We need the tip that forms the jet of a firefighting robot's cannon: 198 L/s of water or foam at 1.0 MPa, 20 tips a year.

Measure forward from the face of the outlet neck. The neck has a bore of 128, a flange of 184 with eight M6 holes on 168, and a recess 150 across and 12 deep for a pilot with a 144.5 × 3 O-ring. A cross of two sheet vanes, 137.5 across and 60 long, sits in the tip's entry. One vane has ears 149 across, 2.6 long and 2.3 thick, which must stop the cross from spinning.

An outer sleeve with a bore of 177.8 starts at 155 and is held by four radial M6 screws at 168. Its air windows span 212 to 308, and the jet should leave within them. Supply pressure can reach 1.6 MPa.

At 1.0 MPa water leaves at 44.7 m/s, so 198 L/s needs 4,430 mm², a bore of 75.

All the surfaces are round and the bore must be smooth, so I turn the tip from 6061-T6. The entry is 138 across for the vanes and steps to 130, which keeps them from moving forward. Two slots 3 deep across the rear end take the ears. From there a cone narrows to 75 over 62 mm, and the last 120 mm run straight. The tip ends at 230, inside the air windows.

The pilot is 11.7 long in the 12 deep recess, so only the flanges bear. Even if the tip were blocked at 1.6 MPa, the seal area of 17,700 mm² would load each M6 screw with 3.5 kN. A 177.5 seat, 28 long, centres the sleeve against a shoulder and takes its four screws.

CAD program (CadQuery, mm):

```python
"""Nozzle. z runs forward along the jet, and the face of the outlet neck lies at z = 235."""

import cadquery as cq

CLEAR = {3: 3.4, 4: 4.5, 5: 5.5, 6: 6.6, 8: 9, 10: 11, 12: 13.5, 16: 17.5, 20: 22}
PIPE_D = 152
NECK_END, NECK_FLANGE_D, NECK_PCD, JET_D, NOZZLE_END = 235, 184, 168, 75, 465  # with 10 bar the tip passes 198 L/s, and pushes back with 8.84 kN
NECK_RECESS, PILOT_RELIEF = 12, 0.3  # the nozzle's pilot stops short of the recess's floor, so that only the flanges bear
VANE_L, VANE_D, VANE_KEY = 60, 138, (3.175, 3)  # width and depth of the slots that keep the vanes from turning
SLEEVE_START = 390
SLEEVE_BORE = 177.8
SLEEVE_SCREW = 403


def section(points):
    """Half the section of a round piece, from corners (diameter, z), or (diameter, z, chamfer)."""
    flat, corners = [cq.Vector(p[0] / 2, p[1]) for p in points], []
    for k, p in enumerate(points):
        ways = [(flat[j % len(flat)] - flat[k]).normalized() for j in (k - 1, k + 1)]
        corners += [flat[k] + w * p[2] for w in ways] if len(p) > 2 else [flat[k]]
    return cq.Workplane("XZ").polyline([(c.x, c.y) for c in corners]).close()


def clip_groove(d, root, start, width):
    return [(d, start), (root, start), (root, start + width), (d, start + width)]


VANE_Z = NECK_END - NECK_RECESS + PILOT_RELIEF


def make_nozzle():
    seat = SLEEVE_BORE - 0.3
    nozzle = section([
        (VANE_D, VANE_Z, 0.5), (149.9, VANE_Z, 1), *clip_groove(149.9, 145.2, VANE_Z + 5, 3.9), (149.9, NECK_END),
        (NECK_FLANGE_D, NECK_END, 0.5), (NECK_FLANGE_D, NECK_END + 12, 1), (PIPE_D, NECK_END + 12),
        (PIPE_D, SLEEVE_START - 8), (NECK_FLANGE_D, SLEEVE_START - 8, 0.5), (NECK_FLANGE_D, SLEEVE_START),
        (seat, SLEEVE_START), (seat, SLEEVE_START + 28, 1), (110, SLEEVE_START + 28), (JET_D + 10, NOZZLE_END, 1),
        (JET_D, NOZZLE_END), (JET_D, VANE_Z + 122), (VANE_D - 8, VANE_Z + VANE_L), (VANE_D, VANE_Z + VANE_L),
    ]).revolve(360, (0, 0, 0), (0, 1, 0))

    flange_holes = (
        cq.Workplane("XY", origin=(0, 0, NECK_END - 1))
        .polarArray(NECK_PCD / 2, 22.5, 360, 8)
        .circle(CLEAR[6] / 2)
        .extrude(14)
    )
    vane_slots = cq.Workplane("XY", origin=(0, 0, VANE_Z)).box(PIPE_D, *VANE_KEY, centered=(True, True, False))
    nozzle = nozzle.cut(flange_holes).cut(vane_slots)

    sleeve_screw = cq.Workplane("YZ", origin=(seat / 2, 0, SLEEVE_SCREW)).circle(6 / 2).extrude(-14)
    for angle in range(0, 360, 90):
        nozzle = nozzle.cut(sleeve_screw.rotate((0, 0, 0), (0, 0, 1), angle))
    return nozzle


result = make_nozzle()
```
